Design the upright that holds a robot track's beam above its foot. The foot plate's top is the datum; the beam's underside lies 640 mm above it. The beam is 200 mm wide, and a flat tie plate will be welded over the outer faces of beam and upright together, so those faces must be flush. Two 100 mm square cross members meet the inner face, centred 360 and 544 mm up. One upright may carry the full 31 kN of a loaded rail. When the carriage hits its end buffers, 50 kN along the track is shared by 16 uprights; the top should then move less than 0.2 mm. All joints are welded and both ends get closed. 640 a year.

I use S235 square tube, 150 × 150 × 8, sawn to 640 mm. Each leg's share of a buffer stop is 50/16 = 3.1 kN. Taken as a plain cantilever, the top moves FL³/3EI = 0.09 mm; a 100 × 5 tube would move about 0.5.

With the outer faces flush, the beam's centre lies 25 mm inboard of the leg's. The stresses add up to about 7 MPa from weight, 4 from that offset and 11 from the stop, so stiffness sets the size.

The 150 mm inner face takes the 100 mm cross members with room for a weld on each side. A 6 mm vent, 60 mm above the foot on the inner face, opens the closed tube clear of both.

The part in build123d (millimetres):

```python
"""Leg."""

from collections import namedtuple
from build123d import *

BEAM, BEAM_TOP = 200, 900
LEG = 150
LEG_WALL = 8
FOOT_T = 25
FOOT_Z = 35
VENT = 6  # lets the welding gas out of each closed tube
BEAM_UNDER = BEAM_TOP - BEAM
FOOT_TOP = FOOT_Z + FOOT_T
LEG_L = BEAM_UNDER - FOOT_TOP
RIGHT = (1, 0, 0)
THREAD_PITCH = {3: 0.5, 4: 0.7, 5: 0.8, 6: 1, 8: 1.25, 10: 1.5, 12: 1.75, 16: 2, 20: 2.5, 24: 3}


def rod(start, way, d, length):
    return Solid.make_cylinder(d / 2, length, Plane(origin=start, z_dir=way))


def tube(size, wall, length):
    """Square hollow section (EN 10219) along z, about its middle."""
    with BuildPart() as part:
        with BuildSketch():
            RectangleRounded(size, size, 2 * wall)
            RectangleRounded(size - 2 * wall, size - 2 * wall, wall, mode=Mode.SUBTRACT)
        extrude(amount=length / 2, both=True)
    return part.part


Bore = namedtuple("Bore", "at way d depth kind blind", defaults=("drill", False))


def drilled(hole):
    """Diameter and depth that the drill leaves."""
    if hole.kind == "tap":
        return round(hole.d - THREAD_PITCH[hole.d] + 0.01, 1), hole.depth + 3 * THREAD_PITCH[hole.d] * hole.blind
    if hole.kind == "ream":
        return round(hole.d) - (0.2 if hole.d < 13 else 0.5), hole.depth + 0.5 * hole.blind
    return hole.d, hole.depth


def bores(holes):
    """What a list of holes takes away."""
    cuts = []
    for hole in holes:
        cut = rod(hole.at, hole.way, hole.d, hole.depth)
        if hole.blind:
            d, depth = drilled(hole)
            point = Solid.make_cone(d / 2, 0, 0.3 * d, Plane(origin=Vector(hole.at) + Vector(hole.way) * depth, z_dir=hole.way))
            cut = cut.fuse(rod(hole.at, hole.way, d, depth), point)
        cuts.append(cut)
    return cuts


LEG_HOLES = [Bore((-LEG / 2, 0, 60 - LEG_L / 2), RIGHT, VENT, LEG_WALL)]

with BuildPart() as leg:
    add(tube(LEG, LEG_WALL, LEG_L))
    add(bores(LEG_HOLES), mode=Mode.SUBTRACT)

result = leg.part
```
